Inside a twin-tube damper, the piston runs in a cylinder that also separates the working oil from the reservoir round it. Zero is the shoulder of the foot valve at the bottom. The rod guide's shoulder is at 124.2 mm.

Each shoulder has a spigot of 20.02 mm diameter that must fit tightly: 3.5 mm long at the foot, 4 mm at the guide. The piston's nylon ring is made for a 20 mm bore. The outer tube has a 27 mm bore, and the space between the two must hold at least 6.6 ml, twice what the rod displaces.

Pressure reaches 80 bar in a blow. A landing also presses on the ends with about 1,100 N. The cylinder is always in oil. One per damper, 100,000 dampers a year.

A plain tube does this, so the choices are its wall and its ends. I use S355 steel tube, 22 mm outside, with the ends turned to a length of 124.2 mm and the bore honed to 20 mm for the ring. It needs no coating in oil.

With a 1 mm wall, 80 bar gives a hoop stress of 8 × 10 / 1 = 80 MPa. The tight spigots stretch the ends by 0.02 mm in 20, which adds about 210 MPa there. The sum of 290 MPa is still below the steel's 355 MPa yield. The landing load adds only 1,100 / 66 = 17 MPa along the tube.

The thin wall also leaves a gap of 2.5 mm to the outer tube, or about 24 ml over the length.

Each end of the bore has a 20° lead-in, 0.3 mm deep, so that the spigots enter without scraping.

CAD program (CadQuery, mm):

```python
"""Inner cylinder."""

import math
import cadquery as cq

EYE_D = 30
TAPER = 20
CAP_T = 2.5
TUBE_END_X = 170
LIP_T = 1
CYLINDER_D, CYLINDER_BORE = 22, 20
PRESS_LEAD = 0.3
GUIDE_SPIGOT_H = 4
CHAMBER_H = 3.5
POCKET_H = 7.3
WASHER_T = 2
SKIRT_H = 4.5
FOOT_FLANGE_H = 3.5
GUIDE_BUSH_L = 10
GUIDE_BUSH_SUNK = 0.5
CAP_X = EYE_D / 2
FOOT_X = CAP_X + CAP_T
CYLINDER_X = FOOT_X + SKIRT_H + FOOT_FLANGE_H
WASHER_X = TUBE_END_X - LIP_T - WASHER_T
GUIDE_H = GUIDE_BUSH_SUNK + GUIDE_BUSH_L + CHAMBER_H + POCKET_H
GUIDE_X = WASHER_X - GUIDE_H
CYLINDER_L = GUIDE_X + GUIDE_SPIGOT_H - CYLINDER_X
RUN = 1 / math.tan(math.radians(TAPER))  # length of a lead-in for each mm of its depth

outer_r, bore_r = CYLINDER_D / 2, CYLINDER_BORE / 2
lead_l = PRESS_LEAD * RUN

# half section of the wall, with a lead-in at each end of the bore
cylinder = (
    cq.Workplane("XZ")
    .polyline(
        [
            (bore_r + PRESS_LEAD, 0),
            (outer_r, 0),
            (outer_r, CYLINDER_L),
            (bore_r + PRESS_LEAD, CYLINDER_L),
            (bore_r, CYLINDER_L - lead_l),
            (bore_r, lead_l),
        ]
    )
    .close()
    .revolve(360, (0, 0, 0), (0, 1, 0))
)

result = cylinder
```
